A folded sheet cover protects hydraulic valves from splashes and hose water. It has a top and two ends but is open at front and back. Design the panel that closes either opening: two per cover, 300 a year. Datum is the level of the cover's feet, at mid-width. Inside, the cover is 720.2 mm wide and 221.7 mm high, with bends of 3 mm inside radius at the top corners. Hose ends 21 mm in diameter pass out at one side with their centres 6 mm up, the outermost 167 mm from the middle. Two cables run 54 mm up. One, 10 mm thick and 6 mm to one side of the middle, crosses only the opening without hoses. The other, 7 mm thick and 7 mm to the other side, crosses both. The cover must lift straight off with hoses and cables connected.

The panel carries no load, so it is the cover's own 1.9 mm DC01 sheet. It is laser-cut flat and welded in flush. Its outline fills the opening, with 3 mm corners at the top to lie in the bends, and the lower edge stays 6 mm above the feet.

Everything that crosses the panel must leave downward, so both openings are cut from below. A gap 400 mm wide and 26 mm high clears the hose ends, whose tops reach 16.5 mm. From its middle a notch 36 mm wide rises to 72 mm, with its round end centred at the cables' height. Both cables fit side by side, and the cover lifts off without unplugging them.

One shape serves front and back. The side without hoses has a larger gap than it needs, but there is only one piece to stock.

CAD program (build123d, mm):

```python
"""Valve cover face."""

from build123d import *

SKIN = 1.9
T6 = 6.35
SKIN_R = 3
CLEARANCE = 390
DECK = CLEARANCE + T6
FRONT_RAIL_H = 80
COVER_HALF = 362
COVER_TOP = 700
CUT = Mode.SUBTRACT


def shape(*corners, mode=Mode.ADD):
    """In a sketch: a polygon whose corners are (x, y) or (x, y, radius)."""
    points = [Vector(c[0], c[1]) for c in corners]
    if sum(a.cross(b).Z for a, b in zip(points, points[1:] + points[:1])) < 0:
        points.reverse()
    face = Face(Wire.make_polygon(points))
    for x, y, radius in (c for c in corners if len(c) > 2 and c[2]):
        face = face.fillet_2d(radius, [face.vertices().sort_by_distance((x, y, 0))[0]])
    add(face, mode=mode)


COVER_Z, LEAD_HOLE_Z, HOSE_GAP = DECK + FRONT_RAIL_H, 530, (200, 26)

half, height = COVER_HALF - SKIN, COVER_TOP - COVER_Z - SKIN
with BuildPart() as face:
    with BuildSketch():
        reach, gap = HOSE_GAP  # over the hose ends
        shape((-half, 6), (-reach, 6), (-reach, gap, 6), (reach, gap, 6), (reach, 6), (half, 6), (half, height, SKIN_R), (-half, height, SKIN_R))
        with Locations((0, 0)):  # a notch, so that the cover lifts off the leads
            SlotCenterToCenter(2 * (LEAD_HOLE_Z - COVER_Z), 36, rotation=90, mode=CUT)
    extrude(amount=SKIN)

result = face.part
```
